- End stop of a joystick: it limits the tilt and keeps the hand's load off the switches.
- Datum: lower faces of four microswitches, z up (mm). The pivot centre is 21.15 above.
- The shaft must stop at 8° on each axis, and reach 8° on both at once for diagonals.
- What it stops: a 12 mm acetal nose, reaching to z -9.35. Above the nose is a 26 mm cup, whose edge dips to z -2.5 on a diagonal.
- On diagonals the round cup presses each switch a little less than straight; the gate should make up for it.
- Switch holes, 3.1 across: (4.8, -29.35) free for location, (-17.4, -19.05) for a 2.9 mm screw into the body above; repeated every 90°.
- Room below: 8.8.
- Load: 230 N sideways, struck constantly. Indoors, 30,000 a year.

Repeated knocks ask for a tough plastic that runs well against acetal, so I mould it in polycarbonate. The plate is 68 mm square and 3 mm thick, enough to cover the switches' fixing holes.

Both axes must reach 8° together, so the opening is square. Its width follows from the nose: 2 x (24.15 x tan 8° + 6 / cos 8°) = 18.9 mm. The sides lean at 8° over a 4 mm land, so the tilted nose lies flat against them. Each side is slightly crowned, with the square eased 0.25 mm toward its corners, which lets the nose go a little further on diagonals.

Above the opening is a well 3 mm deep, 0.5 mm more than the cup's edge needs. A thickened hub round it carries the land and ends 7 mm down, within the room. Four 3 mm pins enter the switches and key the gate to them, and four 3.1 mm holes pass the screws.

The part in OpenSCAD (millimetres):

```openscad
// Gate.

$fn = 96;
eps = 0.01;

THROW = 8;  // degrees each way, 7.7 mm at the ball
ACTUATOR_D = 26;
NOSE_D = 12;  // presses a switch 2.0, straight and on a diagonal
BODY_SIZE = [68, 97];
// V3 microswitch to its data sheet: plunger 6.3 from the middle, trips at 0.8 to 1.6 of its 2.2
MICRO_Z = -16;
MICRO_T = 10.3;
MICRO_AT = [-6.3, -24.2];
MICRO_HOLE = [11.1, -5.15];
GATE_Z = MICRO_Z - MICRO_T / 2;
PIN_L = 4;
GATE_W = BODY_SIZE[0];
GATE_T = 3;
GATE_WELL = 3;
GATE_LAND = 4;
GATE_EASE = 0.25;
GATE_CROWN = 20;  // toward its corners the gate lets the round actuator go further
MICRO_PIN = MICRO_AT + MICRO_HOLE;  // a 3 mm pin locates the plunger's end
MICRO_SCREW = MICRO_AT - MICRO_HOLE;

opening = 2 * ((GATE_WELL - GATE_Z) * tan(THROW) + NOSE_D / 2 / cos(THROW));
well = ACTUATOR_D / 2;
bottom = -GATE_WELL - GATE_LAND;
spread = GATE_LAND * tan(THROW);
flare = eps * tan(THROW);  // what the opening's sides gain over eps

// The children at each quarter turn.
module quarters(x, y) {
    for (a = [0 : 90 : 270])
        rotate(a)
            translate([x, y, 0])
                children();
}

// A square plate with round corners that narrows upward by taper degrees.
module rounded_square(width, radius, height, taper) {
    hull()
        quarters(width / 2 - radius, width / 2 - radius)
            cylinder(h = height, r1 = radius, r2 = radius - height * tan(taper));
}

// the opening widens downward, with a crown on each side
module crowned_opening() {
    difference() {
        translate([0, 0, bottom - eps])
            rounded_square(
                opening + 2 * GATE_EASE + 2 * (spread + flare),
                NOSE_D / 2 - 1 + spread + flare,
                GATE_LAND + 2 * eps,
                THROW
            );
        translate([0, 0, bottom - 2 * eps])
            quarters(opening / 2 + GATE_CROWN, 0)
                cylinder(
                    h = GATE_LAND + 4 * eps,
                    r1 = GATE_CROWN - spread - 2 * flare,
                    r2 = GATE_CROWN + 2 * flare,
                    $fn = 360
                );
    }
}

module gate() {
    difference() {
        union() {
            // the plate narrows downward
            mirror([0, 0, 1])
                rounded_square(GATE_W, 4, GATE_T, 2);
            translate([0, 0, bottom])
                cylinder(h = GATE_WELL + GATE_LAND, r1 = well + 2, r2 = well + 6);
        }

        // room for the tilted actuator
        translate([0, 0, -GATE_WELL])
            cylinder(h = GATE_WELL + eps, r1 = well, r2 = well + 2 * (GATE_WELL + eps) / GATE_WELL);

        crowned_opening();

        // screws
        translate([0, 0, -GATE_T - eps])
            quarters(MICRO_SCREW[0], MICRO_SCREW[1])
                cylinder(h = GATE_T + 2 * eps, r = 1.55);
    }

    // key the gate to the switches
    translate([0, 0, -eps])
        quarters(MICRO_PIN[0], MICRO_PIN[1])
            cylinder(h = PIN_L + eps, r1 = 1.5, r2 = 1.45);
}

gate();
```
